This latch lies inside a valve's hand lever. The palm presses its rear end; its front end then lifts out of a notched plate. Origin: stem axis, valve's top face; x along the lever; mm.

- Pivot: 4 mm pin at x = 110, z = 39.
- Notches: 10° apart, 6° wide, radius 29.5 to 45, floor at 8.5, plate top at 12, flanks leaning 5°. They push with 1.34 kN.
- Lever: clear width 14.2 beside the notches and 14 at the pivot. The roof rises from z = 25 at x = 28 to 57 at x = 144, where the latch comes out on top. Behind that is a trough 15.8 wide, floor at 40, ending at x = 234.7.
- Spring: 7 across, at x = 190, from z = 44 to 69.
- Padlock: a 6 mm shackle laid across the grip, whose top is at z = 52 near x = 226, must block it.

The latch is a see-saw with a tooth form at one end and a palm pad at the other, so I die cast it in A380 and drill only the two cross holes.

Two teeth share the load. Each is 13 mm long and about 3.3 mm thick, and 670 N acting 2 mm from the root bends it to about 57 MPa; the alloy yields at 160. They have 0.35 mm play a side for powder coat. Pressing tilts the latch 4° until the pad meets the trough's floor. The near end of the teeth, 65 mm from the pivot, rises 4.6 mm, which clears the 3.5 mm notches by 1.1.

The body is hollow from below with 2.5 mm over the top, and its side walls are thickest near the teeth, which twist them. A peg inside the pad holds the spring.

At x = 226 an 8 mm hole goes through a tab 4 mm thick. The shackle through it rests on the grip and stops the pad going down.

The model, in CadQuery:

```python
"""Trigger."""

import math
import cadquery as cq

DRAFT = 1.5
WALL, EDGE, BLEND = 3, 1.5, 1
PLATE_T = 12
POSITIONS, TRAVEL = 10, 90
PITCH = TRAVEL / (POSITIONS - 1)
NOTCH_ANGLE = 6
NOTCH_FLOOR = 8.5
NOTCH_DRAFT = 5
LEVER_HUB, HUB_TOP = 32, 26
ARM_FROM = 20
ARM_ANGLE = 15.5
GRIP_UNDER = 37
WINDOW_FROM = 144
PIVOT_X = 110
PIVOT_Z = 39
PIVOT_HOLE = 4.2
PIVOT_EYE = 7.5
NOSE_X, NOSE_W, NOSE_SOLE, NOSE_TOP, HEEL_X = 31, 13, PLATE_T + 0.3, 19.5, 50
PAD_FROM, PAD_END, PAD_TOP, PAD_TAIL = 180, 234.5, 72, 70
BELLY_TO, PAD_UNDER, PAD_W, TRIGGER_WALL = 160, 48.6, 17, 2.5
HEEL_GAP, TAIL_GAP = 5.5, 12.8  # between the trigger's walls, which are thickest where the teeth twist them
TOOTH_FROM = 31.5
TOOTH_TO = 44.5
TOOTH_PLAY = 0.35
LOCK_X, LOCK_Z, LOCK_D = 226, 56, 8  # a shackle here lies on the grip and blocks the trigger
TAB_T, TAB_ROOM = 4, 6  # the hole is in a thin tab, and the walls stand back for the shackle's bow
SPRING_X = 190
SPRING_D = 7
SPRING_L = 25
SPRING_SEAT = 44
PEG_D = 4.8
PEG_L = 4


def tan(degrees):
    return math.tan(math.radians(degrees))


def rim(faces):
    """The edges round a group of faces."""
    return faces.edges("<X or >X or (not |Y)")


def tops(part):
    return part.faces().filter(lambda f: f.normalAt().z > 0.5)


def wedge(r0, r1, play=0.0):
    """The plan of a notch, or with play of the tooth."""
    half = [(r, r * tan(NOTCH_ANGLE / 2) - play) for r in (r0, r1)]
    return [(x, -y) for x, y in half] + half[::-1]


def drafted(plan, base, side, draft=DRAFT):
    """A die-cast form: half a plan at height base, mirrored, drawn upward with draft and cut to a side view."""
    profile = cq.Workplane("XZ").polyline(side).close().extrude(LEVER_HUB, both=True)
    return (
        cq.Workplane("XY", origin=(0, 0, base))
        .polyline([(x, -y) for x, y in plan] + plan[::-1])
        .close()
        .extrude(max(z for x, z in side) - base + 1, taper=draft)
        .intersect(profile)
    )


def ridge(x):
    """The height of the arm's top."""
    return HUB_TOP + (x - ARM_FROM) * tan(ARM_ANGLE)


FLOOR = GRIP_UNDER + WALL
BELLY = [(NOSE_X - 1, NOSE_SOLE), (HEEL_X, NOSE_SOLE), (PIVOT_X, PIVOT_Z - PIVOT_EYE), (BELLY_TO, PAD_UNDER), (PAD_END + 1, PAD_UNDER)]
BACK = [(PAD_END + 1, PAD_TAIL), (PAD_FROM, PAD_TOP), (WINDOW_FROM, ridge(WINDOW_FROM) - WALL - 0.8), (PIVOT_X, PIVOT_Z + PIVOT_EYE), (HEEL_X - WALL, NOSE_TOP), (NOSE_X - 1, NOSE_TOP)]


def trigger_channel():
    """The room under the trigger's back and beside the lock tab, less the tab and the spring's peg."""
    plan = [(HEEL_X, HEEL_GAP / 2), (PAD_END - TRIGGER_WALL, TAIL_GAP / 2)]
    roof, seat = [(x, z - TRIGGER_WALL) for x, z in BACK], SPRING_SEAT + SPRING_L
    side = [(NOSE_X - 1, NOTCH_FLOOR), (PAD_END + 1, NOTCH_FLOOR), roof[0], (SPRING_X + SPRING_D, seat), (PAD_FROM, seat), *roof[2:]]
    channel = rim(tops(drafted(plan, NOTCH_FLOOR, side))).fillet(BLEND / 2)
    room = (
        cq.Workplane("XY", origin=(LOCK_X - TAB_ROOM - 0.5 + PAD_W / 2, 0, FLOOR))
        .rect(PAD_W, PAD_W + 2 * WALL)
        .extrude(LOCK_Z + TAB_ROOM - FLOOR, taper=DRAFT)
    )
    # the tab is TAB_T thick at the height of the lock hole
    low, high = 2 * (LOCK_Z - FLOOR) * tan(DRAFT), 2 * (PAD_TOP - LOCK_Z) * tan(DRAFT)
    tab = (
        cq.Workplane("XY", origin=(LOCK_X - LOCK_D + PAD_W, 0, FLOOR))
        .rect(2 * PAD_W - low, TAB_T - low)
        .workplane(offset=PAD_TOP - FLOOR)
        .rect(2 * PAD_W + high, TAB_T + high)
        .loft(ruled=True)
    )
    peg = cq.Solid.makeCone(PEG_D / 2 - 0.5, PEG_D / 2, PEG_L, cq.Vector(SPRING_X, 0, seat - PEG_L))
    return channel.union(room).cut(tab).cut(cq.Workplane(obj=peg))


def trigger_casting():
    body = drafted([(NOSE_X, NOSE_W / 2), (PAD_END, PAD_W / 2)], NOTCH_FLOOR, BELLY + BACK)
    body = rim(tops(body)).fillet(EDGE).cut(trigger_channel())
    tooth = (
        cq.Workplane("XY", origin=(0, 0, NOSE_SOLE))
        .polyline(wedge(TOOTH_FROM, TOOTH_TO, TOOTH_PLAY))
        .close()
        .extrude(NOTCH_FLOOR - NOSE_SOLE, taper=NOTCH_DRAFT)
    )
    for angle in (-PITCH / 2, PITCH / 2):
        body = body.union(tooth.rotate((0, 0, 0), (0, 0, 1), angle))
    roots = body.edges().filter(lambda e: abs(e.Center().z - NOSE_SOLE) < 0.01)
    return roots.filter(
        lambda e: 0.1 < abs(e.Center().y) < NOSE_W / 2 - 1 and e.Center().x < TOOTH_TO and e.Length() > WALL * 2
    ).fillet(BLEND / 2)


trigger = trigger_casting()
for x, z, d in ((PIVOT_X, PIVOT_Z, PIVOT_HOLE), (LOCK_X, LOCK_Z, LOCK_D)):
    trigger = trigger.cut(cq.Workplane("XZ").center(x, z).circle(d / 2).extrude(LEVER_HUB, both=True))

result = trigger
```
